- Lower outer rail of a track frame; the machine's upper frame stands on it. Datum: the rail's front end.
- Rear end: butts against a 40 mm square cross arm whose front face is 1,112 mm back.
- Inboard side: 40 mm square ties meet it at 75 and 337 mm.
- On top: a 30 mm wide sill, outer faces flush. M8 bolts pass down through both at 240, 560 and 920 mm, 15 mm in from the outer face.
- Each bolt runs in a welded-in steel sleeve of 18 mm outside diameter.
- Load: 550 N down, at worst midway between the rear tie and the arm.
- Wet, muddy surroundings; 100 a year.

The longest free span runs from the tie at 337 to the arm at 1,112 mm. 550 N in its middle gives 550 × 775 / 4 = 107 N m. A 40 × 40 × 2 tube keeps a section modulus of about 2,200 mm³ even where an 18 mm hole goes through top and bottom, so the stress is 48 MPa. S235 with a 2 mm wall is enough, and 40 mm matches the ties and the arm for welding.

The three holes sit 5 mm outboard of the centre line, because the narrower sill is flush with the outer face. They pass through both walls, so that each sleeve can be welded top and bottom.

The tube is sawn to 1,112 mm and drilled in a jig. The edges of its ends are broken by 0.25 mm.

CAD program (OpenSCAD, mm):

```openscad
// Outer base rail.

$fn = 96;
eps = 0.01;

RAIL_SLEEVE = 18;   // the frame's sleeve stands on it; its bolt floats by 3 each way, which takes up what the welded frames differ by
TUBE_INSIDE_R = 1.5;
EDGE_BREAK = 0.25;  // on cut edges that a hand meets; drawn only where it is filed by hand, and not tumbled or milled
BAR = 30;
FRAME_BOLT_X = [240, 560, 920];
LIGHT_TUBE = [40, 40, 2];  // width, height, wall
BEAM = 40;
ARM_X = 1132;
BEAM_L = ARM_X - BEAM / 2;

module rectangle_rounded(w, h, r) {
    hull()
        for (x = [-1, 1], y = [-1, 1])
            translate([x * (w / 2 - r), y * (h / 2 - r)])
                circle(r);
}

// A rounded bar along x, from x0 to x1, grown by "grow" all round
module rounded_bar(w, h, r, x0, x1, grow = 0) {
    translate([x0, 0, 0])
        rotate([90, 0, 90])
            linear_extrude(x1 - x0)
                rectangle_rounded(w + 2 * grow, h + 2 * grow, r + grow);
}

// The outside of a tube, with the edges of both ends broken
module tube_outside(tube, length) {
    r = tube[2] + TUBE_INSIDE_R;
    hull() {
        rounded_bar(tube[0], tube[1], r, 0, length, -EDGE_BREAK);
        rounded_bar(tube[0], tube[1], r, EDGE_BREAK, length - EDGE_BREAK);
    }
}

// The bore of a tube, flared where the edges of both ends are broken
module tube_inside(tube, length) {
    w = tube[0] - 2 * tube[2];
    h = tube[1] - 2 * tube[2];
    rounded_bar(w, h, TUBE_INSIDE_R, -eps, length + eps);
    for (end = [0, 1])
        translate([end * length, 0, 0])
            mirror([end, 0, 0])
                hull() {
                    rounded_bar(w, h, TUBE_INSIDE_R, -2 * eps, -eps, EDGE_BREAK + eps);
                    rounded_bar(w, h, TUBE_INSIDE_R, -eps, EDGE_BREAK);
                }
}

difference() {
    tube_outside(LIGHT_TUBE, BEAM_L);
    tube_inside(LIGHT_TUBE, BEAM_L);

    // Sleeve holes, through both walls
    for (x = FRAME_BOLT_X)
        translate([x, (BEAM - BAR) / 2, 0])
            cylinder(d = RAIL_SLEEVE, h = LIGHT_TUBE[1] + 2, center = true);
}
```
